Please design the 100 mm long punch segment for a 400 kN press brake. Each machine has two, so 120 a year.

Heights count up from the point where the tip's flanks would meet without its radius, depths from the middle plane. The holder takes the shop's standard tang: 20 thick, 40 high, centred, grooved 2.5 deep front and rear at 148. The holder's slot is 20.1 wide and 41 deep, and its underside lies at 128. Pins of 10 with 45° points press into the front groove.

The punch bends sheet up to 2 mm in a 16 mm V of 86°. Its share of the force is 400 / 1,300 × 100 = 31 kN.

It is changed by hand many times a day and must not drop when released. A sprung button of 24.7 with a stem of 8, in front at 74, moves a latch 9 wide behind the middle plane. The spring bears at the middle plane, the latch lies 3 behind it, and its hook leaves the tang's front between 157.5 and 160.7. There it catches in a groove in the front wall of the holder's slot, 2.9 deep and from 156.5 to 163.5.

The 31 kN should go through the shoulders, not the tang. The body is therefore 26 wide under the holder, and the tang ends 1 mm short of the slot's floor. The shoulders bear on 5.9 × 100 - 3 × 12 (latch channel) = 554 mm², at 56 MPa.

The tip has flanks of 86° to match the V, and a radius of 0.8. Above it the blade narrows to about 8 mm, which leaves room for flanges that fold up beside it. There the stress is 31,000 / (8 × 100) = 39 MPa.

I mill it from 42CrMo4, then harden and grind it, because tip and tang wear with every bend and change. An undercut 3.5 high and 1 deep above each shoulder lets the grinding wheel run out.

The button gets a bore of 25 down to the middle plane. Its stem passes a 3 mm wall into a channel 12 wide in the back, where the latch lies. A 17 x 7 window lets the hook through the tang.

CAD program (OpenSCAD, mm):

```openscad
// Punch 100. The latch lies in a channel in its back, and the latch's hook reaches forward through the tang.

$fn = 96;
eps = 0.01;

VEE_ANGLE = 86;
TANG_RELIEF_W = 3.5;  // lets the grinding wheel run out at a tool's shoulder
TANG_RELIEF_DEPTH = 1;
PUNCH_W = 26;
PUNCH_H = 128;
PUNCH_BLADE = 12;
PUNCH_TANG_W = 20;  // centred punch tang 20 x 40
PUNCH_TANG_H = 40;
GROOVE_Z = 20;
GROOVE_DEPTH = 2.5;
SAFETY_GROOVE = [26, 7];  // width and height of the groove in the holder's slot; released punches hang in it on their latches
SAFETY_GROOVE_Z = 32;
CLICK_Z = 74;
CLICK_D = 25;
CLICK_STEM = 8;
CLICK_FLOOR_Y = 0;
LATCH_Y = 3;
LATCH_FOOT = 5;
LATCH_CHANNEL = 12;
LATCH_WINDOW = [17, 7];
HOOK_Z = PUNCH_H + SAFETY_GROOVE_Z - SAFETY_GROOVE[1] / 2 + 1;
HOOK_T = 3.2;
PIN_D = 10;

function unit(v) = v / norm(v);

// The arc that rounds corner p between its neighbours a and b.
function fillet(a, p, b, r) =
    let (u = unit(a - p), w = unit(b - p),
         half = acos(u * w) / 2,
         centre = p + unit(u + w) * r / sin(half),
         from = p + u * r / tan(half) - centre,
         start = atan2(from.y, from.x),
         turn = sign(u.y * w.x - u.x * w.y) * (180 - 2 * half),
         steps = max(2, ceil($fn * abs(turn) / 360)))
    [for (i = [0 : steps]) centre + r * [cos(start + turn * i / steps), sin(start + turn * i / steps)]];

// A polygon through corners [u, v] or [u, v, radius].
module outline(points) {
    n = len(points);
    xy = [for (p = points) [p[0], p[1]]];
    polygon([for (i = [0 : n - 1])
        each len(points[i]) == 3
            ? fillet(xy[(i + n - 1) % n], xy[i], xy[(i + 1) % n], points[i][2])
            : [xy[i]]]);
}

// The corners of an outline from those of its right half.
function both_halves(points) = concat(points,
    [for (i = [len(points) - 1 : -1 : 0])
        let (p = points[i])
        if (p[0] != 0) len(p) == 3 ? [-p[0], p[1], p[2]] : [-p[0], p[1]]]);

// A bore along y.
module rod_y(d, y0, y1, z) {
    translate([0, y0, z]) rotate([-90, 0, 0]) cylinder(d = d, h = y1 - y0);
}

// Extrudes an outline in x, z along y.
module prism_y(start, end) {
    translate([0, end, 0]) rotate([90, 0, 0]) linear_extrude(end - start) children();
}

function tang_relief(tang, shoulder, way) = [
    [tang - TANG_RELIEF_DEPTH, shoulder, 0.4],
    [tang - TANG_RELIEF_DEPTH, shoulder + way * TANG_RELIEF_W, 0.4],
    [tang, shoulder + way * TANG_RELIEF_W]
];

// The right half, from the tip up to the grooved tang.
function punch_profile() =
    let (tang = PUNCH_TANG_W / 2, groove = PUNCH_H + GROOVE_Z, top = PUNCH_H + PUNCH_TANG_H,
         point = PUNCH_BLADE / 2 / tan(VEE_ANGLE / 2))
    [
        [0, 0, 0.8],
        [PUNCH_BLADE / 2, point],
        [PUNCH_BLADE / 2 - 2, 16, 10],
        [PUNCH_W / 2, 100],
        [PUNCH_W / 2, PUNCH_H],
        each tang_relief(tang, PUNCH_H, 1),
        [tang, groove - PIN_D / 2],
        [tang - GROOVE_DEPTH, groove - PIN_D / 2 + GROOVE_DEPTH],
        [tang - GROOVE_DEPTH, groove + PIN_D / 2 - GROOVE_DEPTH],
        [tang, groove + PIN_D / 2],
        [tang, top - 2],
        [tang - 2, top]
    ];

LATCH_WINDOW_Z = HOOK_Z + HOOK_T + 0.1 - LATCH_WINDOW[1] / 2;
length = 100;

difference() {
    rotate([90, 0, 90])
        linear_extrude(length, center = true)
            outline(both_halves(punch_profile()));

    // click seat, and its stem's bore into the latch channel
    rod_y(CLICK_D, -PUNCH_W, CLICK_FLOOR_Y, CLICK_Z);
    rod_y(CLICK_STEM, -PUNCH_W, LATCH_Y + eps, CLICK_Z);

    // latch channel, open at the top
    prism_y(LATCH_Y, LATCH_Y + PUNCH_W)
        hull()
            for (z = [CLICK_Z - LATCH_FOOT, PUNCH_H + PUNCH_TANG_H + LATCH_CHANNEL])
                translate([0, z]) circle(d = LATCH_CHANNEL);

    // window for the latch's hook
    prism_y(LATCH_Y + 1 - PUNCH_W, LATCH_Y + 1)
        hull()
            for (side = [-1, 1])
                translate([side * (LATCH_WINDOW[0] - LATCH_WINDOW[1]) / 2, LATCH_WINDOW_Z])
                    circle(d = LATCH_WINDOW[1]);
}
```
